This hub carries a dividing head's worm shaft. Turning it sets backlash or drops the worm out of mesh. Distances run outward from the housing's cheek.

- Housing bore: 32 mm, axis 36.72 mm below the spindle's and 2.46 mm nearer its nose than the worm. Two M5 hexagon screws sit 27 mm from it, at 147° and 327° (0° noseward, 90° spindleward).
- Worm: 35 mm below the spindle in mesh, crest 22 mm, mid-thread at −46 mm; shaft 13.97 mm. Wheel rim: 54 mm.
- Thrust ring: 22 mm across, at −22 mm.
- Hole plate, centred on the shaft: back at 11 mm, bore 20 mm, three M4 screws on 31 mm.
- Sector rings, bore 20.2 mm: 16 to 21 mm. Their 0.5 mm clip, bore 17.6 mm, pulls outward at 22.2 mm.
- Crank seat: from 27.5 mm.
- An 8 mm open spanner reaches the screws with the plate fitted.
- Loads: 800 N along the shaft, 800 × tan 20° = 291 N off the wheel.
- Hand oiling, through a press-in ball oiler 6 mm across and 5 mm long; 2,000 yearly.

One turning movement has to set backlash and release the worm, so the shaft's bore is 3 mm eccentric in the shank. A swing of 69.5° lowers the worm 3.4 mm, to 38.4 mm centres. Crest and rim then clear by 38.4 − 11 − 27 = 0.4 mm.

Grey iron, turned then milled, makes a good oiled bearing for a shaft turned by hand. The 14 mm bore runs the full 47 mm, because the worm overhangs it by 24 mm. An oil hole leads in from the flange's rim.

Two arc slots guide the screws and allow 10° beyond mesh for wear. The push off the wheel turns the hub with 291 × 0.00246 = 0.7 N m, which screw friction holds. The heads sit on 4 mm lugs in pockets 7 mm deep, below the hole plate. A 23 mm bay at each end of the swing lets the spanner in.

The 19.95 mm pilot shares the shaft's axis, so the plate stays true to the crank. Its clip groove is 17.5 mm across and 1.2 mm wide.

The part in CadQuery (millimetres):

```python
"""Worm hub. The origin is on the shank's axis, 46 mm inside the housing's cheek; Z runs outward, so the cheek is at z = 46."""

from math import cos, radians, sin, tan
import cadquery as cq

COARSE = {3: 0.5, 4: 0.7, 5: 0.8, 6: 1, 8: 1.25, 10: 1.5}
TAP_DRILL = {3: 2.5, 4: 3.3, 5: 4.2, 6: 5, 8: 6.8, 10: 8.5}
RUN = 0.05
FIT = 0.03


def polar(radius, angle):
    return radius * cos(radians(angle)), radius * sin(radians(angle))


BODY_W = 92
SIDE = BODY_W / 2
SHAFT_D = 14
HUB_D, HUB_AT, HUB_FLANGE_D, HUB_FACE, HUB_LUG, PILOT_D, PILOT_END = 32, 24, 66, 57, 4, 20, 71
ECCENTRIC, HUB_SCREW_R, HUB_SCREW_ANGLE, HUB_SWING = polar(3, 145), 27, 147, (-10, 69.5)
HUB_SLOT_W, HUB_ROOM_W, SPANNER_BAY_D = 6.1, 13, 23  # an 8 mm open spanner reaches the screws between cheek and hole plate
HUB_OILER_R, HUB_OILER_ANGLE, HUB_OILER_Z = HUB_FLANGE_D / 2 - 0.2, 195, (SIDE + HUB_FACE) / 2
OILER_SEAT_D, OILER_SEAT_DEPTH, OILER_HOLE_D, OILER_HOLE_DEPTH = 6, 6, 3, HUB_FLANGE_D / 2
PLATE_T = 5
PLATE_FACE = HUB_FACE + PLATE_T
PLATE_SCREW_R, PLATE_SCREW_ANGLE = 15.5, 107
PLATE_TAP, PLATE_TAP_DEPTH = 4, 6.5
RING_T = 2.5
CLIP_D = 35
CLIP_T = 0.5
CLIP_FLAT = 10.5
CLIP_BEND = 6
CLIP_AT = PLATE_FACE + 2 * RING_T + (CLIP_D / 2 - CLIP_FLAT) * tan(radians(CLIP_BEND))
GROOVE_D, GROOVE_W = 17.5, 1.2


def cylinder(d, start, end, centre=(0, 0)):
    return cq.Workplane("XY", origin=(*centre, start)).circle(d / 2).extrude(end - start)


def hub_slots(radius, width, floor):
    """Two opposite arc slots with round ends, from the floor up to the hub's face."""
    start, end = HUB_SCREW_ANGLE - HUB_SWING[1], HUB_SCREW_ANGLE - HUB_SWING[0]
    middle = (start + end) / 2
    inner, outer = radius - width / 2, radius + width / 2

    def tip(angle, side):
        x, y = polar(radius, angle)
        dx, dy = polar(width / 2, angle + side * 90)
        return x + dx, y + dy

    slot = (
        cq.Workplane("XY", origin=(0, 0, floor))
        .moveTo(*polar(inner, start))
        .threePointArc(polar(inner, middle), polar(inner, end))
        .threePointArc(tip(end, 1), polar(outer, end))
        .threePointArc(polar(outer, middle), polar(outer, start))
        .threePointArc(tip(start, -1), polar(inner, start))
        .close()
        .extrude(HUB_FACE - floor)
    )
    return slot.union(slot.rotate((0, 0, 0), (0, 0, 1), 180))


def hub_rooms(floor):
    """For the screws' heads, with a bay for the spanner where the worm is in mesh and where it is out."""
    bays = [polar(HUB_SCREW_R, HUB_SCREW_ANGLE - swing + turn) for swing in (0, HUB_SWING[1]) for turn in (0, 180)]
    return hub_slots(HUB_SCREW_R + 1, HUB_ROOM_W, floor).union(
        cq.Workplane("XY", origin=(0, 0, floor)).pushPoints(bays).circle(SPANNER_BAY_D / 2).extrude(HUB_FACE - floor)
    )


def oilway():
    """The oiler's seat with its drill point, and the hole on into the bore."""
    seat_end = HUB_OILER_R - OILER_SEAT_DEPTH
    cone_end = seat_end - (OILER_SEAT_D - OILER_HOLE_D) / 2 / tan(radians(59))
    hole_end = HUB_OILER_R - OILER_HOLE_DEPTH
    rim = HUB_OILER_R + 0.5
    plane = cq.Plane(origin=(0, 0, HUB_OILER_Z), xDir=(*polar(1, HUB_OILER_ANGLE), 0), normal=(0, 0, 1))
    return (
        cq.Workplane(plane)
        .polyline([
            (hole_end, 0),
            (rim, 0),
            (rim, OILER_SEAT_D / 2),
            (seat_end, OILER_SEAT_D / 2),
            (cone_end, OILER_HOLE_D / 2),
            (hole_end, OILER_HOLE_D / 2),
        ])
        .close()
        .revolve(360, (0, 0), (1, 0))
    )


hub = (
    cylinder(HUB_D - FIT, HUB_AT, SIDE)
    .faces("<Z").edges().chamfer(1)
    .union(cylinder(HUB_FLANGE_D, SIDE, HUB_FACE))
    .union(cylinder(PILOT_D - RUN, HUB_FACE, CLIP_AT + CLIP_T - GROOVE_W, ECCENTRIC))
    .union(cylinder(GROOVE_D, CLIP_AT + CLIP_T - GROOVE_W, CLIP_AT + CLIP_T, ECCENTRIC))
    .union(cylinder(PILOT_D - RUN, CLIP_AT + CLIP_T, PILOT_END, ECCENTRIC))
    .cut(cylinder(SHAFT_D, HUB_AT, PILOT_END, ECCENTRIC))
    .cut(hub_rooms(SIDE + HUB_LUG))
    .cut(hub_slots(HUB_SCREW_R, HUB_SLOT_W, SIDE))
)

for d, depth in (
    (PLATE_TAP, PLATE_TAP_DEPTH),
    (TAP_DRILL[PLATE_TAP], PLATE_TAP_DEPTH + 2 * COARSE[PLATE_TAP]),
):
    hub = hub.cut(
        cq.Workplane("XY", origin=(*ECCENTRIC, HUB_FACE))
        .polarArray(PLATE_SCREW_R, PLATE_SCREW_ANGLE, 360, 3)
        .circle(d / 2)
        .extrude(-depth)
    )

result = hub.cut(oilway())
```
